We need the sheet for the core of a magnet rotor: 300 to a rotor, stacked to 105 mm, 900,000 a year.

The core sits on a ground shaft of 22.04 mm. The shaft has a groove 4 mm wide whose flat floor is 10.1 mm from the axis. Three rows of eight magnets lie round the core, each magnet 2.8 mm thick and covering 38°, under a band 0.25 mm thick. The stator's bore is 41 mm, and the air gap should be about 0.45 mm.

The rotor turns at 4,500 rpm and passes 9 N m at peak. Assembly can't press the stack on, because the force would go through a bearing seat. They can hold the rim true to the shaft while an adhesive of up to 0.15 mm thickness sets.

Working inward from the 41 mm bore, the gap, band and magnets leave a core of 34 mm. The wall down to the shaft is 6 mm. Half of a magnet's 11.3 mm width sends its flux each way round, so the wall carries no higher flux density than the magnet gives.

The bore is 22.07 mm, 0.03 mm over the shaft, so the stack slides on and the adhesive has room. At 9 N m the bond sees only 9,000 / (π × 22 × 105 × 11) = 0.11 MPa. A tab 3.9 mm wide enters the shaft's groove, with 0.2 mm left to the floor, so it sets the sheets in line and backs up the bond.

The sheet is 0.35 mm M270-35A. A compound die cuts bore and rim in one stroke, which keeps them true to each other.

The model, in CadQuery:

```python
"""Rotor lamination."""

import cadquery as cq

SHEET = 0.35
CORE_D = 34
CORE_SEAT_D = 22
CORE_TAB_W = 3.9
CORE_KEY_H = 0.7
PRESS_FIT = 0.04
CORE_PLAY = 0.03  # room for the retaining compound between the punched core and its seat
CORE_BORE = CORE_SEAT_D + PRESS_FIT + CORE_PLAY

tab = (
    cq.Workplane("XY")
    .center(0, CORE_SEAT_D / 2)
    .rect(CORE_TAB_W, 2 * CORE_KEY_H)
    .extrude(SHEET)
    .edges("|Z")
    .fillet(0.3)
)

result = (
    cq.Workplane("XY")
    .circle(CORE_D / 2)
    .circle(CORE_BORE / 2)
    .extrude(SHEET)
    .union(tab)
)
```
